This tube is the fixed inner piece of a drone's folding arm. Taking its inner end as zero, a plastic body socket with a 40.1 mm bore holds it up to 86 mm, and a metal hinge sleeve of the same bore covers it from 190 mm to its outer end at 250 mm. A 6 mm upright shoulder screw at 20 mm sets the arm's angle, and an upright M4 bolt crosses at 65 mm. The sleeve is glued on and held by six M3 screws, three each at 198 and 226 mm: top and both sides. A rubber seal presses on the tube just outside the socket, and on one arm an antenna mast is clamped round it at 134 mm. The rotor lifts with up to 138 N at 616 mm. Two 4.4 mm leads and a 2.2 mm lead pass inside, and on another arm a 3 mm lead too, all coiled at a radius of 12 mm. Outdoor use; 8,000 a year.

The bores settle the outside at 40 mm, so the wall is the real choice. Drawn 6061-T6 tube with 1.5 mm needs only sawing, drilling and tapping.

The greatest moment is at the socket's mouth: 138 N x 0.530 m = 73 N m. The section modulus is 1,683 mm³, so the stress is 43 MPa. Even if the whole moment reached the M4 hole, the net section there would see 51 MPa, far below the alloy's yield of about 240 MPa. A 1 mm wall would also carry the load, but it would leave the M3 screws two turns of thread instead of three.

The bore of 37 mm takes the coiled leads. The 6 mm hole is reamed together with the body, so that the shoulder screw fits both without play and the motor stands upright. Anodising protects the tube outdoors.

The model, in FreeCAD:

```python
"""Root tube, drawn along z from its inner end; on the arm its x points up."""

import math
import FreeCAD as App
import Part
from FreeCAD import Vector

M4_CLEAR = 4.5
ROOT_PIN = 100
ROOT_BOLT = 145
TUBE_D = 40
ROOT_WALL = 1.5
ROOT_START = 80
HINGE_R = 338
ROOT_SEAT = -8
PIN_D = 6
SLEEVE_SCREWS = [(x, a) for x in (-60, -32) for a in (0, 90, 180)]  # along the arm, degrees round it


def sin(a):
    return math.sin(math.radians(a))


def cos(a):
    return math.cos(math.radians(a))


def rod(d, start, end):
    """A round bar between two points."""
    way = end - start
    return Part.makeCylinder(d / 2, way.Length, start, way)


def ring(outer, inner, low, high):
    base = Vector(0, 0, low)
    return Part.makeCylinder(outer / 2, high - low, base).cut(Part.makeCylinder(inner / 2, high - low, base))


ROOT_L = HINGE_R + ROOT_SEAT - ROOT_START
ROOT_HOLES = [(r - ROOT_START, (1, 0, 0), d, True) for r, d in ((ROOT_PIN, PIN_D), (ROOT_BOLT, M4_CLEAR))]
ROOT_TAPS = [(HINGE_R + x - ROOT_START, (round(sin(a)), -round(cos(a)), 0), 3, False) for x, a in SLEEVE_SCREWS]
d = TUBE_D
wall = ROOT_WALL
length = ROOT_L
holes = ROOT_HOLES + ROOT_TAPS

part = ring(d, d - 2 * wall, 0, length)
for z, way, size, both in holes:
    centre = Vector(0, 0, z)
    reach = Vector(*way) * d
    part = part.cut(rod(size, centre - reach if both else centre, centre + reach))

result = part
Part.show(result)
```
